A glass stopper is held in its socket by a hand clamp in two halves, and this is the half that presses on the stopper. Take the stopper's shoulder, on its axis, as datum. Above it is a 25.4 mm waist, free for 13 mm up to the head; the shoulder is 29.3 mm across. The socket's rim lies 1 mm below, with a lip 36 mm across and 7 mm deep. The other half has two windows on opposite sides, 17.8 to 22.6 mm from the axis and 6.6 mm wide, whose catches reach in to 21.6 mm with faces 11.5 mm below datum, undercut by 15°. The halves must lock by pinching and part by finger pressure, and this one goes on from the side. It carries up to 41 N along the axis at up to 90 °C. Another neck limits its reach to 33.5 mm from the axis. Make 4,000 a year.

Locking and parting by finger pressure suggests sprung posts moulded in one with the body. Acetal is stiff and springy enough, and injection moulding forms the teeth, with two side slides.

The collar's 19.2 mm mouth springs over the 25.4 mm waist. A 0.5 mm ridge bears on the shoulder and keeps the rest 1.5 mm above the socket's rim. Two ribbed wings, 65 mm over all, carry 10 mm finger dishes.

Each post is 24 mm long, 6 wide and 2.3 thick behind 1 mm teeth. Its inner face starts 19 mm out, 1 mm clear of the lip, so it can bend inward. I estimate 6 N near the tip to free it: 6 × 22/5.3 = 25 N/mm², against a yield of about 65. Six teeth are undercut by 15° to match the catches. The last four slope both ways, so a clamp released by two teeth doesn't latch again while it is drawn apart.

CAD program (CadQuery, mm):

```python
"""Large upper yoke. The origin is on its axis and flat side, 0.5 mm above the stopper's shoulder; the posts point down."""

import cadquery as cq
from math import asin, atan2, degrees, hypot, pi, radians, tan

lip_h, shoulder, waist_d = 7, 1, 25.4  # NS 29/32
width, tip, knee, plate, collar = 21, 11, 22, 3.5, 2.2
post_x, post_l, dish_x, dish_d = 19, 24, 23, 10
span, high, jaw, slope, back = 65, 7.5, 9.6, (14, 21.5), 2.2
LEAD_IN = 0.5  # at the posts' ends
POST_T, POST_W, POST_R = 2.3, 6, 1  # behind the teeth, across, and the blend at the root
PITCH, TOOTH, LAND = 2, 1, 0.5  # ratchet teeth, ramped at 45 degrees below
TEETH = range(-4, 6)  # counted down the post from the one that lies under the catch
HOOK = 15  # working teeth and catches are undercut, so that a pull draws them together
GULLET_R = 0.3
CATCH = 0.7  # overlap of catch and tooth
COLLAR_PLAY = 0.4  # on the diameter of the unground glass
SEAT_W, RIDGE = 1.2, 0.5  # the ridge with which an upper yoke bears on the stopper's shoulder, clear of the socket's rim
DISH = 0.3  # depth of the finger dishes
DRAFT, POST_DRAFT, HOLLOW_DRAFT = 1, 1.5, 5
EDGE_R, JAW_R, WING_R = 0.5, 0.9, 2

bore, side = (waist_d + COLLAR_PLAY) / 2, width / 2


def box(x0, y0, x1, y1):
    """Selects the corners of a sketch that lie in a rectangle."""
    return cq.selectors.BoxSelector((x0, y0, -1), (x1, y1, 1))


def plan(z):
    """The yoke's outline at height z, drawn in by the draft."""
    inset = z * tan(radians(DRAFT))
    lean = atan2(side - tip / 2, span / 2 - knee)
    knee_x, knee_y = knee - inset * tan(lean / 2), side - inset
    tip_x, tip_y = span / 2 - inset, tip / 2 - inset * tan(pi / 4 - lean / 2)
    wing = [(knee_x, -knee_y), (tip_x, -tip_y), (tip_x, tip_y), (knee_x, knee_y)]
    wings = wing + [(-u, -v) for u, v in wing]
    return (
        cq.Sketch()
        .circle(bore + back - inset)  # the collar's back
        .push([(0, -span / 2)]).rect(span, span, mode="s").reset()
        .polygon([*wings, wings[0]])
        .clean()
        .circle(bore + inset, mode="s")
        .push([(0, -width / 2)]).rect(2 * (jaw + inset), width, mode="s").reset()
        .clean()
        .vertices(box(-jaw - 1, -width, jaw + 1, 0)).fillet(JAW_R - inset).reset()
        .vertices(box(1 - knee, side - 1, knee - 1, side + 1)).fillet(WING_R + inset).reset()
        .vertices(box(knee - 1, -width, span, width)).fillet(WING_R - inset).reset()
        .vertices(box(-span, -width, 1 - knee, width)).fillet(WING_R - inset).reset()
    )


def yoke():
    """An open, springy collar with two ribbed wings, its flat side on z = 0."""
    floor = plate + 0.6 * EDGE_R
    flare = high * tan(radians(HOLLOW_DRAFT))

    # between the ribs
    half = side - collar
    foot = max(bore + collar + 0.2, hypot(jaw + collar, half))
    core = (
        cq.Workplane("YZ")
        .polyline([(0, floor), (foot, floor), (foot - flare, floor + high), (0, floor + high)])
        .close()
        .revolve(360, (0, 0), (0, 1))
    )
    hollow = (
        cq.Workplane("YZ", origin=(-span, 0, 0))
        .polyline([(flare - half, floor), (half - flare, floor), (half, floor + high), (-half, floor + high)])
        .close()
        .extrude(2 * span)
        .cut(core)
        .edges(cq.selectors.BoxSelector((-span / 2, -width, floor - 1), (span / 2, width, floor + high - 0.1)))
        .fillet(JAW_R)
    )

    body = (
        cq.Workplane()
        .placeSketch(plan(0), plan(high).moved(cq.Location((0, 0, high))))
        .loft(ruled=True)
    )

    # the ribs run down to the finger pads
    right = [(slope[0], high), (slope[1], plate), (span, plate), (span, 2 * high)]
    above = right + [(-u, v) for u, v in reversed(right)]
    profile = (
        cq.Sketch()
        .polygon([*above, above[0]])
        .vertices(box(-span / 2, 0, span / 2, 2 * high)).fillet(WING_R).reset()
    )
    body = body.cut(cq.Workplane("XZ", origin=(0, span, 0)).placeSketch(profile).extrude(2 * span))

    top = [e for f in body.faces().vals() if f.normalAt().z > 0.5 for e in f.Edges()]
    outer = [e for e in top if sum(e.isSame(other) for other in top) == 1]
    body = body.newObject(outer).fillet(EDGE_R)
    body = body.faces("<Z").edges().fillet(EDGE_R)

    def on_rim(e):
        """Whether an edge runs along the mouth of a hollow."""
        p = e.Center()
        x = abs(p.x)
        crest = high - max(0, x - slope[0]) * (high - plate) / (slope[1] - slope[0])
        return x < slope[1] and abs(p.y) < side - 1 and hypot(x, p.y) > foot - 1 and p.z > crest - 0.1

    return body.cut(hollow).edges("not |Y").filter(on_rim).fillet(EDGE_R)


def seat(start, arc):
    """A ridge along a collar's bore, on its flat side; start and arc are degrees from the middle of the opening."""
    inner, lean = bore + 0.1, RIDGE * tan(radians(HOLLOW_DRAFT))
    return (
        cq.Workplane("XZ")
        .polyline([(inner, EDGE_R), (inner + lean / 2, -RIDGE), (inner + SEAT_W, -RIDGE), (inner + SEAT_W + lean, EDGE_R)])
        .close()
        .revolve(arc, (0, 0), (0, 1))
        .rotate((0, 0, 0), (0, 0, 1), start - 90)
    )


def jaw_angle():
    """From the middle of a collar's opening to where its bore begins, past the jaw's rounded corner."""
    return degrees(asin(jaw / bore) + JAW_R / 2 / bore)


def posts():
    """The two toothed posts. The teeth are hooked down to one past the catch; the last four slope both ways,
    so that a clamp that is released by two teeth stays released, and its posts can be drawn out."""
    catch_depth = shoulder + lip_h + RIDGE + plate  # from the posts' roots to the catches, with the clamp shut
    post_back = post_x + post_l * tan(radians(POST_DRAFT))
    root, hook, vee = post_x + POST_T, tan(radians(HOOK)), (PITCH - LAND) / 2
    tooth_tip = root + TOOTH
    working, teeth = CATCH * hook - catch_depth, []
    for k in TEETH:
        z = working - k * PITCH
        gullet = [(root, z + PITCH - LAND - TOOTH), (root, z - TOOTH * hook)] if k <= 1 else [(tooth_tip - vee, z + vee)]
        teeth += [*gullet, (tooth_tip, z), (tooth_tip, z - LAND)]
    outline = [(post_x, 0), (root, 0), *teeth[1:], (root, z - LAND - TOOTH), (root, -post_l), (post_back, -post_l)]
    profile = (
        cq.Sketch()
        .polygon([*outline, outline[0]])
        .vertices(box(root - 0.01, 0.1 - post_l, tooth_tip - 0.01, -0.1)).fillet(GULLET_R).reset()
    )
    return (
        cq.Workplane("XZ", origin=(0, POST_W / 2, 0))
        .placeSketch(profile)
        .extrude(POST_W)
        .faces("<Z").edges().chamfer(LEAD_IN)
        .mirror("YZ", union=True)
    )


def at_root(e):
    """Whether an edge lies where a post meets the yoke's flat side."""
    p = e.Center()
    return abs(p.z) < 0.01 and abs(p.y) < POST_W and abs(abs(p.x) - post_x - POST_T / 2) < POST_T


start = jaw_angle()
part = yoke().union(posts()).edges().filter(at_root).fillet(POST_R)
part = part.union(seat(start, 360 - 2 * start))

# finger dishes
dish_r = dish_d / 2 - DISH
dishes = cq.Workplane(
    obj=cq.Solid.makeCone(dish_r, dish_r + 3 * DISH, 3 * DISH, pnt=cq.Vector(dish_x, 0, plate - DISH))
).mirror("YZ", union=True)

result = part.cut(dishes)
```
